- Hand lever of a toggle that locks a multirotor's folding arm. Worked with gloves.
- Datum: its pivot, a 5 mm pin fixed in a rib 14 mm wide. Shut, the lever lies along the arm.
- 76 mm along, a second 5 mm pin carries a link's eye, 6 mm thick and 12 mm across. The link folds back under the lever to a lug 14 mm wide; lug and rib rise up to 6.5 mm above the pivot.
- Shut, the lever is pulled lengthwise with up to 1.7 kN.
- It carries a safety catch, 8 mm wide, on a 3 mm pin 9.5 mm beyond the second pin and 3.5 mm above it. Its button stands up through the lever, and a thumb pushes it 2 mm toward the pivot. Its spring, 3 mm in diameter, stands 17.5 mm beyond the second pin.
- The arm's sleeve lies 6 mm below the second pin. Its keeper for the catch stands 4 to 11 mm beyond that pin and reaches up to 2.6 mm below the pin's axis. Past the keeper, the bare tube lies 9.5 mm below the axis.
- Rain and grit.
- 480 a year.

The lever has to straddle the rib, the lug and the link, so it is a channel: 20 mm wide outside, 14.4 inside, with a 2.2 mm web on top. The pull runs about 7 mm below the middle of that section, so bending counts for more than tension. Together they give about 155 MPa at the lower edges, well under the yield of 6061-T6.

Toward the knee the channel narrows to 8.4 mm. The thicker cheeks hold the second pin, pressed into 4.98 mm, while the pivot runs free in 5.05. The same slot guides the catch and opens upward as a window for its button.

The end runs on 55 mm past the knee and rises. An end of 30 mm that turned up only slightly would leave 9.6 mm above the tube at the tip and about 8.5 just behind it, too little for a gloved fingertip, which is 15 to 20 mm thick. Here the underside clears the tube by 20 mm over the whole of the last 15 mm, for the fingertip to reach under. The rise ends about 27 mm beyond the button, which leaves the thumb its room. The end is 3 mm thick: a pull of 150 N at its very edge, 32 mm from where it starts to rise, bends it with about 160 MPa, which is also well under the yield.

It is milled from bar. Outline and all pin holes come from one clamping, so the 76 mm between pins, which sets the toggle, doesn't depend on re-clamping. It is anodised.

The model, in build123d:

```python
"""Latch lever."""

from functools import cache
from math import acos, sin, tan
from build123d import *

TOP_RIB_W = 14
SIDE_PLAY = 0.2
LEVER_L, LEVER_W, LEVER_WEB, LEVER_TOP = 76, 20, 7.8, 10
PIN_D, PIN_RUN, PIN_TIGHT = 5, 5.05, 4.98
CATCH_PIN, CATCH_PIN_D, CATCH_W, CATCH_WINDOW = (9.5, 3.5), 3, 8, (6.5, 14.8)
CATCH_TAIL = (19.2, -2)
TAB_UNDERSIDE = 0.4
SPRING_X = 17.5
SPRING_L = 6
SPRING_HOLE = 3.3
HIGH = (Align.CENTER, Align.CENTER, Align.MAX)


def outline(*corners):
    """A face through corners (x, y) or (x, y, radius)."""
    spots, edges, ends = [Vector(*c[:2]) for c in corners], [], []
    for k, corner in enumerate(corners):
        p = spots[k]
        if len(corner) < 3 or not corner[2]:
            ends.append((p, None, p))
            continue
        a, b = (spots[k - 1] - p).normalized(), (spots[(k + 1) % len(spots)] - p).normalized()
        half, r = acos(a.dot(b)) / 2, corner[2]
        ends.append((p + a * r / tan(half), p + (a + b).normalized() * (r / sin(half) - r), p + b * r / tan(half)))
    for (start, middle, end), (following, _, _) in zip(ends, ends[1:] + ends[:1]):
        if middle is not None:
            edges.append(Edge.make_three_point_arc(start, middle, end))
        if (following - end).length > 1e-6:
            edges.append(Edge.make_line(end, following))
    face = Face(Wire(edges))
    return face if face.normal_at().Z > 0 else -face


def lever_room(start, end, width, radius):
    """A pocket in the lever, seen from below, between two places from the knee."""
    return Pos(LEVER_L + (start + end) / 2, 0) * RectangleRounded(end - start, width + 2 * SIDE_PLAY, radius)


LEVER_CHANNEL = lever_room(-LEVER_L - 15, -8, TOP_RIB_W, 3.2)
KNEE_CHANNEL, BUTTON_WINDOW = lever_room(-14, CATCH_WINDOW[1], CATCH_W, 2.2), lever_room(*CATCH_WINDOW, CATCH_W, 2.2)
SPRING_TOP = CATCH_TAIL[1] + SPRING_L


@cache
def make_latch_lever():
    # the last 15 mm clear the arm's tube by 20, for a gloved fingertip
    tab = [(-12, 1.5, 5), (-5, -5, 3), (3.2, -5, 4.9), (6.9, TAB_UNDERSIDE, 3.2), (21.2, TAB_UNDERSIDE, 3.2), (23.8, -1.2, 2.5),
           (38.6, 11, 3.2), (55, 11, 1), (55, 14, 1), (37.5, 14, 6.2), (22.8, 1.9, 4.8), (13.3, LEVER_TOP, 5.4)]
    with BuildPart() as lever:
        extrude(Plane.XZ * outline((-5, LEVER_TOP, 2), (-5, -5, 4.9), (5, -5, 3), (12, 1.5, 5), *[(LEVER_L + x, *rest) for x, *rest in tab]), amount=LEVER_W / 2, both=True)
        for room, floor in ((LEVER_CHANNEL, LEVER_WEB), (KNEE_CHANNEL, LEVER_WEB), (BUTTON_WINDOW, LEVER_TOP)):
            extrude(Plane.XY.offset(floor) * room, amount=-20, mode=Mode.SUBTRACT)
        with Locations((LEVER_L + SPRING_X, 0, SPRING_TOP)):
            Cylinder(SPRING_HOLE / 2, SPRING_L, align=HIGH, mode=Mode.SUBTRACT)
        with Locations(Plane.XZ):
            Hole(PIN_RUN / 2)
            with Locations((LEVER_L, 0)):
                Hole(PIN_TIGHT / 2)
            with Locations((LEVER_L + CATCH_PIN[0], CATCH_PIN[1])):
                Hole((CATCH_PIN_D - PIN_D + PIN_TIGHT) / 2)
    return lever.part


result = make_latch_lever()
```
